Needed: a holder that lets a 2.7 g camera tilt at the nose of an indoor quadcopter. Datum: the tilt axis, along y; lens toward -x, up z, camera level; mm.

- Two fixed cheeks, inner faces 14 apart, 3 thick. Their flat undersides lie 2.8 below the axis. An M2 x 6 screw comes through each and squeezes it inward to hold the angle.
- Pilots reset the angle often, so the threads must last.
- Travel: 5 to 35 degrees upward, with firm ends.
- Camera: a lens barrel of 9 diameter on z -8, in a holder 10.6 wide and 10 high that begins at x -1.5. Two tabs with their front faces at x 3 take 1.4 x 5 tapping screws at z 0.4 and -16.4. A board sits behind, from x 4.8.
- The camera goes in from behind.
- 500 a year.

The piece is small, with holes from three sides, and 500 a year don't repay a mould with slides. I have it sintered in PA12, which also takes tapping screws.

It is a block 13.7 mm wide, 0.15 mm clear of each cheek, so the screws can draw the cheeks in. An upper tube of 5.4 mm diameter lies on the tilt axis. Each end has a 3 mm hole, 5 mm deep, for a brass M2 insert, whose thread outlasts one in nylon.

From behind, a pocket of 11.1 x 10.5 mm takes the camera's holder, and a 9.4 mm bore passes the lens. Two 1.2 mm pilot holes, 4 mm deep, take the tab screws.

A lug reaches 1.5 mm under each cheek. Its roof has two slopes, 15 degrees to either side of the 20 degree position, so one lies flat against the cheek at 5 degrees and the other at 35. A lower pair of tube ends and a fine groove across each side complete the shape.

CAD program (CadQuery, mm):

```python
"""Camera cradle. Hangs by its upper tube between the front mount's cheeks, 14 apart, which the pivot screws draw in. The camera is screwed to its back."""

import math
import cadquery as cq

INSERT_D = 3
INSERT_HOLE_L = 5
TAPPING_PILOT_D = 1.2
TAPPING_PILOT_L = 4
LEAD_IN = 0.3
PLATE_Z, PLATE_T = 22, 2
DECK_Z = PLATE_Z + PLATE_T
PIVOT_Z = 26.8
CHEEK_Y = 7
TILT_RANGE = (5, 35)
TUBE_PITCH, TOP_TUBE_R, LOW_TUBE_R, LOW_TUBE_HOLE, EAR_W = 16, 2.7, 2.3, 1.7, 3
CRADLE_FRONT, CRADLE_BACK, CRADLE_CHIN_R, CRADLE_PLAY, CRADLE_SEAM = -4.3, 3, 1.9, 0.15, (0.5, 0.3)
CRADLE_HALF = CHEEK_Y - CRADLE_PLAY
CRADLE = [(CRADLE_BACK, -1, 0.5), (CRADLE_BACK, -13.5, 0.5), (0, -TUBE_PITCH - CRADLE_CHIN_R, 1), (-2, -17, 1), (CRADLE_FRONT, -13.5, 2),
          (CRADLE_FRONT, -2.5, 2), (-2, 1.5, 1), (2, 1.5, 1)]
LENS_Z = -TUBE_PITCH / 2
LENS_D = 9
LENS_PLAY = 0.2
HOLDER_W, HOLDER_H, HOLDER_FRONT, HOLDER_PLAY = 10.6, 10, -1.5, 0.25
SENSOR_X = 4.8
TAB_PITCH = 16.8
TAB_D = 3.6
TAB_ZS = [LENS_Z - TAB_PITCH / 2, LENS_Z + TAB_PITCH / 2]
STOP_L, STOP_W, STOP_H = 5, 1.5, 2.8  # a lug under each cheek; the two slopes of its roof meet the cheek at the ends of the tilt
TILT_MIDDLE, TILT_HALF = sum(TILT_RANGE) / 2, math.radians(TILT_RANGE[1] - TILT_RANGE[0]) / 2
STOP_DROP, STOP_FALL = (PIVOT_Z - DECK_Z) / math.cos(TILT_HALF), STOP_L / 2 * math.tan(TILT_HALF)


profile = cq.Sketch().polygon([corner[:2] for corner in CRADLE[::-1] + CRADLE[-1:]])
for x, y, radius in CRADLE:
    profile = profile.reset().vertices(cq.selectors.NearestToPointSelector((x, y, 0))).fillet(radius)
profile = profile.reset().circle(TOP_TUBE_R).push([(0, -TUBE_PITCH)]).circle(CRADLE_CHIN_R).reset().clean()

cradle = cq.Workplane("XZ").placeSketch(profile).extrude(CRADLE_HALF, both=True)
cradle = cradle.faces("|Y").edges().chamfer(LEAD_IN)

for side in (-1, 1):
    stop = (
        cq.Workplane("XZ", origin=(0, side * CHEEK_Y, 0))
        .transformed(rotate=(0, 0, TILT_MIDDLE))
        .center(0, -STOP_DROP)
        .polyline([(0, 0), (-STOP_L / 2, -STOP_FALL), (-STOP_L / 2, -STOP_H), (STOP_L / 2, -STOP_H), (STOP_L / 2, -STOP_FALL)])
        .close()
        .extrude(STOP_W, both=True)
    )
    cradle = cradle.union(stop)

for side in (-1, 1):
    ear = cq.Workplane("XZ", origin=(0, side * (CRADLE_HALF - EAR_W / 2), -TUBE_PITCH))
    cradle = cradle.union(ear.circle(LOW_TUBE_R).extrude(EAR_W / 2, both=True))
    cradle = cradle.cut(ear.circle(LOW_TUBE_HOLE / 2).extrude(EAR_W / 2, both=True))

tab_points = [(0, z) for z in TAB_ZS]
cradle = cradle.union(cq.Workplane("YZ").pushPoints(tab_points).circle(TAB_D / 2).extrude(CRADLE_BACK))
cradle = cradle.cut(
    cq.Workplane("YZ", origin=(CRADLE_BACK, 0, 0)).pushPoints(tab_points).circle(TAPPING_PILOT_D / 2).extrude(TAPPING_PILOT_L, both=True)
)

for side in (-1, 1):
    cradle = cradle.cut(
        cq.Workplane("XZ", origin=(0, side * CRADLE_HALF, 0)).circle(INSERT_D / 2).extrude(INSERT_HOLE_L, both=True)
    )

holder_origin = (HOLDER_FRONT - HOLDER_PLAY, 0, LENS_Z)
cradle = cradle.cut(
    cq.Workplane("XY", origin=holder_origin)
    .box(2 * SENSOR_X, HOLDER_W + 2 * HOLDER_PLAY, HOLDER_H + 2 * HOLDER_PLAY, centered=(False, True, True))
)
cradle = cradle.cut(cq.Workplane("YZ", origin=holder_origin).circle(LENS_D / 2 + LENS_PLAY).extrude(-CRADLE_FRONT, both=True))

# the seam across each side
cradle = cradle.cut(
    cq.Workplane("XY", origin=(0, 0, LENS_Z))
    .rarray(1, 2 * CRADLE_HALF, 1, 2)
    .box(-4 * CRADLE_FRONT, 2 * CRADLE_SEAM[1], CRADLE_SEAM[0])
)

result = cradle
```
